The front bearing of a water-filled pump motor needs a carrier that also keeps the rotor in place when the motor is taken off its casing. Datum: the front face of the can's flange, backward positive.

- Can: flat face outside 81 mm diameter. Inside that a cone leads back to a 45.06 mm bore, usable from 6 to 14 mm; its wall there is 0.47 mm.
- Bearing: ceramic, 20.04 mm outside, from 2.5 to 14.5 mm, with a 1.5 mm chamfer at its front. The rotor pulls it forward with up to 80 N.
- Shaft: 11.96 mm, turning.
- Casing: a face at −1 mm, and an O-ring groove that begins at 84 mm diameter.
- Impeller: its hub ends at −3.5 mm.
- Rotor: its 22 mm thrust ring runs on the bearing's rear face at 14.5 mm; the 27 mm retainer round that ring starts at 15.5 mm.

Water must reach the can behind, and air must leave it. The loop runs at up to 10 bar and 110 °C, and no trapped pocket may load the carrier. Yearly volume is 100,000.

One drawing in 0.8 mm stainless 304 does the work of a machined carrier, which pays at 100,000 a year. The sheet forms a cup that enters the can, and a hub drawn back forward inside it. The bearing thus sits within the plate's own depth, with its running face 1 mm proud.

Both seats are ground in one holding, so bearing and can share an axis. The cup is 45.12 mm outside, 0.06 mm tight in the can, which keeps the rotor in a dismounted motor. The hub's 20 mm bore grips the bearing by 0.04 mm. A wall at its front, with a 13.5 mm hole for the shaft, takes the 80 N.

The 83 mm flange rests on the can's flat face and sets the bearing's position. It stops short of the O-ring groove.

Two 2.5 mm holes in the cup let water into the can. Two more in the flange flood the pocket over the can's cone. Without them, 10 bar on that ring could press with π/4 × (80² − 45²) × 1.0 = 3,400 N.

CAD program (CadQuery, mm):

```python
"""Bearing plate. Its origin is on the front of its flange, z runs backward; the can's flange face lies at z = 0.8."""

import cadquery as cq

SEAM = 26
SPIGOT_L = 2
STACK_X = 50.5
DISC_T = 0.5
RING_L = 5.5
CAN_T = 0.5
CAN_BORE = 45
MOUTH_D = CAN_BORE + 0.06
PLATE_T, PLATE_D, PLATE_DEPTH, VENT_D, VENT_R = 0.8, 83, 14.3, 2.5, 16
BALANCE_R = 30  # vents in the plate's flange let the water into the room between it and the can's cone
BEARING_D = 20
BEARING_L = 12
GRIP = 0.03
SIZING = 0.1
THRUST_L = 4
RETAINER_WALL = 2.5
CAN_X = SEAM - SPIGOT_L - CAN_T
PLATE_X = CAN_X - PLATE_T
SLEEVE_X = STACK_X - RING_L - DISC_T
THRUST_X = SLEEVE_X - RETAINER_WALL - THRUST_L
FRONT_BEARING_X = THRUST_X - BEARING_L
PLATE_HUB, PLATE_CUP = BEARING_D / 2 - SIZING + PLATE_T, MOUTH_D / 2 + SIZING - PLATE_T
PLATE_TOP, PLATE_FLOOR = PLATE_DEPTH - PLATE_T, FRONT_BEARING_X - CAN_X
PLATE_BORE = 13.5
FLANGE_BEND, TOP_BEND, FLOOR_BEND = 2.8, 2, 2.4  # bend radii on the sheet's lower face

HUB_SEAT, CUP_SEAT = FRONT_BEARING_X - PLATE_X + 1, 4

# Sheet round the z axis: lower face inwards from the rim, upper face back out
flange_in, top_out, floor_in = FLANGE_BEND - PLATE_T, TOP_BEND + PLATE_T, FLOOR_BEND - PLATE_T
plate = (
    cq.Workplane("XZ")
    .moveTo(PLATE_D / 2, 0)
    .lineTo(PLATE_CUP + FLANGE_BEND, 0)
    .tangentArcPoint((-FLANGE_BEND, FLANGE_BEND))
    .lineTo(PLATE_CUP, PLATE_TOP - TOP_BEND)
    .tangentArcPoint((-TOP_BEND, TOP_BEND))
    .lineTo(PLATE_HUB + TOP_BEND, PLATE_TOP)
    .tangentArcPoint((-TOP_BEND, -TOP_BEND))
    .lineTo(PLATE_HUB, PLATE_FLOOR + FLOOR_BEND)
    .tangentArcPoint((-FLOOR_BEND, -FLOOR_BEND))
    .lineTo(PLATE_BORE / 2, PLATE_FLOOR)
    .lineTo(PLATE_BORE / 2, PLATE_FLOOR + PLATE_T)
    .lineTo(PLATE_HUB - FLOOR_BEND, PLATE_FLOOR + PLATE_T)
    .tangentArcPoint((floor_in, floor_in))
    .lineTo(PLATE_HUB - PLATE_T, PLATE_TOP - TOP_BEND)
    .tangentArcPoint((top_out, top_out))
    .lineTo(PLATE_CUP - TOP_BEND, PLATE_DEPTH)
    .tangentArcPoint((top_out, -top_out))
    .lineTo(PLATE_CUP + PLATE_T, FLANGE_BEND)
    .tangentArcPoint((flange_in, -flange_in))
    .lineTo(PLATE_D / 2, PLATE_T)
    .close()
    .revolve(360, (0, 0, 0), (0, 1, 0))
)

hub_seat = cq.Workplane("XY", origin=(0, 0, HUB_SEAT)).circle(BEARING_D / 2).extrude(BEARING_L)
cup_seat = (
    cq.Workplane("XY", origin=(0, 0, CUP_SEAT))
    .circle(PLATE_D / 2)
    .circle(MOUTH_D / 2 + GRIP)
    .extrude(PLATE_DEPTH)
)
vents = (
    cq.Workplane("XY", origin=(0, 0, -1))
    .pushPoints([(VENT_R, 0), (-VENT_R, 0), (BALANCE_R, 0), (-BALANCE_R, 0)])
    .circle(VENT_D / 2)
    .extrude(PLATE_DEPTH + 2)
)

result = plate.cut(hub_seat).cut(cup_seat).cut(vents)
```
